- A robot's torso cover is two thin plastic halves that meet at the sides. This piece, fixed in the front half, keeps both seams flush at the waist.
- Datum: seam plane for depth, middle of the body for width, ground for height.
- Covers: 3.1 thick. Outside at height 360: half width 99, front 56 ahead of the seam plane, back 117 behind. At height 420: 96, 50 and 108. The seam gap is 0.4.
- The back half arrives from behind, 12 too high, and then drops.
- Another rib, in the back half, occupies heights 440 to 460.
- Load: a push on the seam of up to 70 N, beyond which the robot tips.
- Leads hang inside the waist, so stay close to the wall.
- 60 a year; hidden, dry.

The rib follows a wall that curves in two directions, which printed PA12 does without a mould. It is a band 3 mm thick and 20 mm high, from 360 to 380 mm above the ground, with 0.15 mm left for glue against the front cover.

Both ends run 12 mm past the seam, behind the back cover, and stop it from sinking inward. Put all 70 N on the very tip, and the band sees 70 x 12 / 30 = 28 MPa at the seam, below the 45 MPa or so that the nylon bears.

The back cover has to find its way over these ends as it closes. From 4 mm behind the seam plane their outer faces slope inward by 2 mm, which leaves tips about 1.3 mm thick. The slopes lean with the wall, so the tip is equally blunt from top to bottom, with no feather edge to break or to print badly.

The part in build123d (millimetres):

```python
"""Front waist rib. The seam plane lies at y = 22, and the front is toward -y; z counts from the ground."""

from functools import cache
from math import cos, hypot, pi, sin
from build123d import *

AXIS_Y = 22  # the seam plane
BOND = 0.15  # glue line
TORSO_ROWS = [
    (250, 130, -79, 179, AXIS_Y, 1.85, 2.3),
    (300, 111, -55, 157, AXIS_Y, 1.9, 2.35),
    (360, 99, -34, 139, AXIS_Y, 1.9, 2.4),
    (420, 96, -28, 130, AXIS_Y, 1.95, 2.4),
    (500, 102, -44, 124, AXIS_Y, 2.05, 2.35),
    (580, 119, -69, 122, AXIS_Y, 2.2, 2.3),
    (645, 139, -85, 123, AXIS_Y, 2.3, 2.3),
    (695, 154, -90, 123, AXIS_Y, 2.3, 2.3),
    (738, 163, -84, 119, AXIS_Y, 2.3, 2.3),
    (780, 152, -66, 106, AXIS_Y, 2.25, 2.25),
    (806, 120, -47, 90, AXIS_Y, 2.15, 2.15),
    (823, 74, -29, 73, AXIS_Y, 2.05, 2.05),
    (833, 45, -22, 66, AXIS_Y, 2, 2),
    (846, 37, -15, 59, AXIS_Y, 2, 2),
]
TORSO_WALL = 3.1
RIB_Z, RIB_H, RIB_T, RIB_LAP = {-1: 360, 1: 440}, 20, 3, 12
LAP_LEAD = 2


def even(rows, count):
    """Rows at even steps, on curves that pass through the given ones and never overshoot them."""
    steps = [hypot(b[0] - a[0], max(abs(v - u) for u, v in zip(a[1:4], b[1:4]))) for a, b in zip(rows, rows[1:])]
    rates = [[(v - u) / h for u, v in zip(a, b)] for a, b, h in zip(rows, rows[1:], steps)]
    slopes = [rates[0], *([2 * p * q / (p + q) if p * q > 0 else 0 for p, q in zip(a, b)] for a, b in zip(rates, rates[1:])), rates[-1]]
    out = []
    for i in range(count):
        s, k = i * sum(steps) / (count - 1), 0
        while k < len(steps) - 1 and s > steps[k]:
            s, k = s - steps[k], k + 1
        t, h = s / steps[k], steps[k]
        out.append([(1 + 2 * t) * (1 - t) ** 2 * a + t * (1 - t) ** 2 * h * p + t * t * (3 - 2 * t) * b + t * t * (t - 1) * h * q for a, b, p, q in zip(rows[k], rows[k + 1], slopes[k], slopes[k + 1])])
    return out


def oval(z, half, front, back, mid, full_front, full_back, count=32):
    """Points round a level section; a fullness of 2 is an ellipse, 5 nearly a rectangle."""
    points = []
    for k in range(count):
        c, s = cos(2 * pi * (k + 0.5) / count), sin(2 * pi * (k + 0.5) / count)
        full, depth = (full_back, back - mid) if s > 0 else (full_front, mid - front)
        r = (abs(c) ** full + abs(s) ** full) ** (-1 / full)
        points.append(Vector(half * r * c, mid + depth * r * s, z))
    return points


def rings(section, rows, wall, count):
    """The sections of a skin, each point moved inward by wall along the skin's normal."""
    grid, out = [section(*row) for row in even(rows, count)], []
    for i, ring in enumerate(grid):
        below, above = grid[max(i - 1, 0)], grid[min(i + 1, count - 1)]
        points = [p - (ring[(k + 1) % len(ring)] - ring[k - 1]).cross(above[k] - below[k]).normalized() * wall for k, p in enumerate(ring)]
        level = sum(p.Z for p in points) / len(points)
        out.append([Vector(p.X, p.Y, level) for p in points] if i in (0, count - 1) else points)
    return out


def skin(section, rows, wall=0.0, count=24):
    return Solid.make_loft([Wire([Edge.make_spline(ring, periodic=True, parameters=list(range(len(ring) + 1)))]) for ring in rings(section, rows, wall, count)])


@cache
def torso_skin(wall=0.0):
    return skin(oval, TORSO_ROWS, wall, 40)


def row_at(rows, z):
    fine = even(rows, 400)
    a, b = next((a, b) for a, b in zip(fine, fine[1:]) if a[0] <= z <= b[0])
    return [u + (v - u) * (z - a[0]) / (b[0] - a[0]) for u, v in zip(a, b)]


way = -1

with BuildPart() as rib:
    for z in (RIB_Z[way], RIB_Z[way] + RIB_H):  # the slopes lean with the wall, and leave the ends blunt from top to bottom
        width = row_at(TORSO_ROWS, z)[1] - TORSO_WALL
        half = [(width - LAP_LEAD, -way * RIB_LAP), (width, -way * RIB_LAP / 3), (width, way * 200)]
        with BuildSketch(Plane.XY.offset(z)), Locations((0, AXIS_Y)):
            Polygon(*half, *[(-x, y) for x, y in reversed(half)], align=None)
    loft(ruled=True)
    add(torso_skin(TORSO_WALL + BOND), mode=Mode.INTERSECT)
    add(torso_skin(TORSO_WALL + BOND + RIB_T), mode=Mode.SUBTRACT)

result = rib.part
```
